This is the piston of the cylinder that tilts a forklift's mast: 300 a year, double-acting, 16 MPa at most from either side. That is 24 kN of pull on the rod and 31 kN of push.

The steel bore is 50. From its floor to the gland is 84, and the stroke must be 54. A port 9.7 wide opens in the wall, its centre 6 above the floor, and must stay open when the piston is down. Over the last 8 before the gland the bore widens, and the seal must not enter there. The seal is a standard one to ISO 7425-1, 50 x 39 x 4.2.

The 25 mm rod ends in a shoulder and an M16 thread, 26 long. An O-ring, 13 x 2, lies on it 2.5 from the shoulder and must seal against your part.

Length first: 84 - 54 = 30 mm. The lower 12 mm is only 30 across, so with the piston on the floor the port, which ends at 10.9, still opens into free space.

The head above is 49.92, a close slide in the bore. Its groove, 39 across and 4.2 wide, ends 8.8 below the rod-side face. At full stroke the seal therefore stops just short of the widened bore.

The M16 thread takes the pull and the rod's shoulder the push. Oil could creep along the thread, so the mouth has a 16.25 seat, 5 deep, which squeezes the O-ring. An 18 degree lead-in, 1.5 long, lets the ring enter without being cut.

Ductile iron slides well in a steel bore and is strong enough for the thread. The piston is turned, grooved and tapped from continuously cast bar.

The part in build123d (millimetres):

```python
"""Piston. An O-ring in the rod's thread relief keeps the oil from passing through the thread."""

import math
from build123d import *

BORE = 50
PISTON_L = 30
ROD_SEAT_D = 16.25
ROD_SEAT_L = 5
RING_LEAD_IN = 1.5
RING_LEAD_ANGLE = 18
PISTON_GROOVE_D, PISTON_GROOVE_W, PISTON_GROOVE_Z = 39, 4.2, 17  # the piston seal's housing to ISO 7425-1


def outline(points, inset=0):
    """A closed outline; a third number rounds that corner."""
    with BuildSketch() as sketch:
        Polygon(*[p[:2] for p in points], align=None)
        for x, y, radius in (p for p in points if len(p) > 2):
            fillet(sketch.vertices().sort_by_distance((x, y, 0))[0], radius)
        if inset:
            offset(amount=-inset, kind=Kind.INTERSECTION)
    face = sketch.face()
    return face if face.normal_at().Z > 0 else -face


def profile(*points):
    """Half section (radius, z) of a turned piece."""
    return Plane.XZ * outline(points)


r, mouth = BORE / 2 - 0.04, ROD_SEAT_D / 2 + RING_LEAD_IN * math.tan(math.radians(RING_LEAD_ANGLE))
seat = [(mouth, PISTON_L), (ROD_SEAT_D / 2, PISTON_L - RING_LEAD_IN), (ROD_SEAT_D / 2, PISTON_L - ROD_SEAT_L), (8, PISTON_L - ROD_SEAT_L)]
floor, z0, z1 = PISTON_GROOVE_D / 2, PISTON_GROOVE_Z, PISTON_GROOVE_Z + PISTON_GROOVE_W
with BuildPart() as part:
    revolve(profile((8, 0), (14, 0), (15, 1), (15, 12), (r - 0.5, 12), (r, 12.5), (r, z0), (floor, z0), (floor, z1), (r, z1), (r, PISTON_L - 0.5), (r - 0.5, PISTON_L), *seat))

result = part.part
```
